A hand lever on top of a water valve turns the disc inside through this stem, with up to 90 N m. Heights are from the pipe axis. The disc's socket is 13.1 × 15.1 mm, with the 13.1 along the disc, and runs from 23 to 43.9. An 18 mm bush lies from 48.5 to 63.5, with a 24.5 mm clearance bore above it. An 18 mm bronze gland bush runs from 96 to 119; its flat underside can take thrust, and two O-rings of 2 mm cord must seal in its bore. The lever's 14.1 mm square hole runs from 130 to 158. The shut disc loads the stem sideways with 8 kN, and 20.7 bar pushes it outward. It must not blow out, and must show the disc's direction even without the lever. The yearly need is 12,000.

Water and load together call for 420 stainless, turned from hardened and tempered bar with a yield of 600 MPa. The journals are 17.95 mm. A 22 mm collar ends 0.2 below the gland bush and is too big to pass it, so the 530 N of pressure can't eject the stem.

The drive end is milled to 13 × 15. It is the weakest section: 8 kN acting 12 mm away gives about 210 MPa in bending, and 90 N m adds about 170 in shear, together some 360 MPa. Because the end is oblong, it enters the disc only two ways, half a turn apart. A slot in the top, 10 × 2.5 mm and in line with the disc, therefore always shows its direction.

The top is a 14 mm square up to 160.5, so the slot shows above the lever. Chamfers help it find the hole. The O-ring grooves, at 100.5 and 115.5, have a 15 mm root, which squeezes the 2 mm cord by 25%.

The part in FreeCAD (millimetres):

```python
"""Upper stem."""

import FreeCAD as App
import Part
from FreeCAD import Vector

COAT = 0.25  # epoxy on the valve's body, inside and out; the stem has none
SEAT_FLAT = 46.5
FLANGE_TOP = 126
RECESS_Z = FLANGE_TOP - 10
JOURNAL, BUSH_D, BUSH_L = 18, 20, 15  # ISO 3547 bush 18 x 20 x 15
BUSH_Z = SEAT_FLAT + 2
RUN_PLAY = 0.05
END_PLAY = 0.6
GLAND_L = 20
GLAND_Z = RECESS_Z - GLAND_L
STEM_RING = 15
ORING_CORD = 2
ORING_GROOVE = 2.65
UPPER_RINGS_Z = (GLAND_Z + 4.5, RECESS_Z - 0.5)
RUBBER, RUBBER_SHRINK = 3, 0.15  # bonded, it shrinks 5% in thickness
SQUEEZE = 0.5  # of the shrunk rubber in the coated seat
OVERSIZE = SQUEEZE + RUBBER_SHRINK - COAT  # of the mould over the bare seat
DISC_FLAT = SEAT_FLAT + OVERSIZE
CORE_FLAT = DISC_FLAT - RUBBER
SOCKET_Z = 23
SQUARE = 14
DRIVE = (13, 15)
DISC_MARK = (10, 2.5, 1)  # a slot in the stem's top
STEM_TIP, STEM_TOP, STEM_CHAMFER = SOCKET_Z + 1, 160.5, 1
DRIVE_Z = CORE_FLAT + 1  # the drive's flats end here
THRUST_D, THRUST_Z, LAND_Z = 22, GLAND_Z - 0.2, BUSH_Z + BUSH_L + END_PLAY  # a collar between bush and gland
PLATE_T = 3
HUB_Z = FLANGE_TOP + PLATE_T + 1


def turned(outline, ring_d, rings_z):
    """A round piece from its (radius, height) outline, with grooves for O-rings."""
    points = [(0, outline[0][1]), *outline, (0, outline[-1][1]), (0, outline[0][1])]
    profile = Part.Face(Part.makePolygon([Vector(r, 0, z) for r, z in points]))
    body = profile.revolve(Vector(0, 0, 0), Vector(0, 0, 1), 360)
    for z in rings_z:
        base = Vector(0, 0, z - ORING_GROOVE / 2)
        groove = Part.makeCylinder(ring_d / 2 + ORING_CORD, ORING_GROOVE, base).cut(
            Part.makeCylinder(ring_d / 2, ORING_GROOVE, base)
        )
        body = body.cut(groove)
    return body


STEM_R = (JOURNAL - RUN_PLAY) / 2
DISC_END = [(STEM_R - STEM_CHAMFER, STEM_TIP), (STEM_R, STEM_TIP + STEM_CHAMFER), (STEM_R, LAND_Z), (BUSH_D / 2 - 0.1, LAND_Z), (THRUST_D / 2, LAND_Z + 3)]
LEVER_END = [(THRUST_D / 2, THRUST_Z), (STEM_R, THRUST_Z), (STEM_R, STEM_TOP - STEM_CHAMFER), (STEM_R - STEM_CHAMFER, STEM_TOP)]

stem = turned(DISC_END + LEVER_END, STEM_RING, UPPER_RINGS_Z)
for (x, y), start, end in (((SQUARE, SQUARE), HUB_Z, STEM_TOP), (DRIVE, STEM_TIP, DRIVE_Z)):
    around = Part.makeCylinder(JOURNAL, end - start, Vector(0, 0, start))
    core = Part.makeBox(x, y, end - start, Vector(-x / 2, -y / 2, start))
    stem = stem.cut(around.cut(core))

# lead-ins on the flats find the lever's socket
flat = SQUARE / 2
lead_in = Part.Face(
    Part.makePolygon(
        [
            Vector(flat + 1, -flat, STEM_TOP - STEM_CHAMFER - 1),
            Vector(flat + 1, -flat, STEM_TOP),
            Vector(flat - STEM_CHAMFER, -flat, STEM_TOP),
            Vector(flat + 1, -flat, STEM_TOP - STEM_CHAMFER - 1),
        ]
    )
).extrude(Vector(0, 2 * flat, 0))
for angle in (0, 90, 180, 270):
    stem = stem.cut(lead_in.rotated(Vector(0, 0, 0), Vector(0, 0, 1), angle))

length, width, depth = DISC_MARK
r = width / 2
c = length / 2 - r
slot = Part.Wire(
    [
        Part.LineSegment(Vector(-c, -r, STEM_TOP), Vector(c, -r, STEM_TOP)).toShape(),
        Part.Arc(Vector(c, -r, STEM_TOP), Vector(c + r, 0, STEM_TOP), Vector(c, r, STEM_TOP)).toShape(),
        Part.LineSegment(Vector(c, r, STEM_TOP), Vector(-c, r, STEM_TOP)).toShape(),
        Part.Arc(Vector(-c, r, STEM_TOP), Vector(-c - r, 0, STEM_TOP), Vector(-c, -r, STEM_TOP)).toShape(),
    ]
)
mark = Part.Face(slot).extrude(Vector(0, 0, -depth))
result = stem.cut(mark).removeSplitter()
Part.show(result)
```
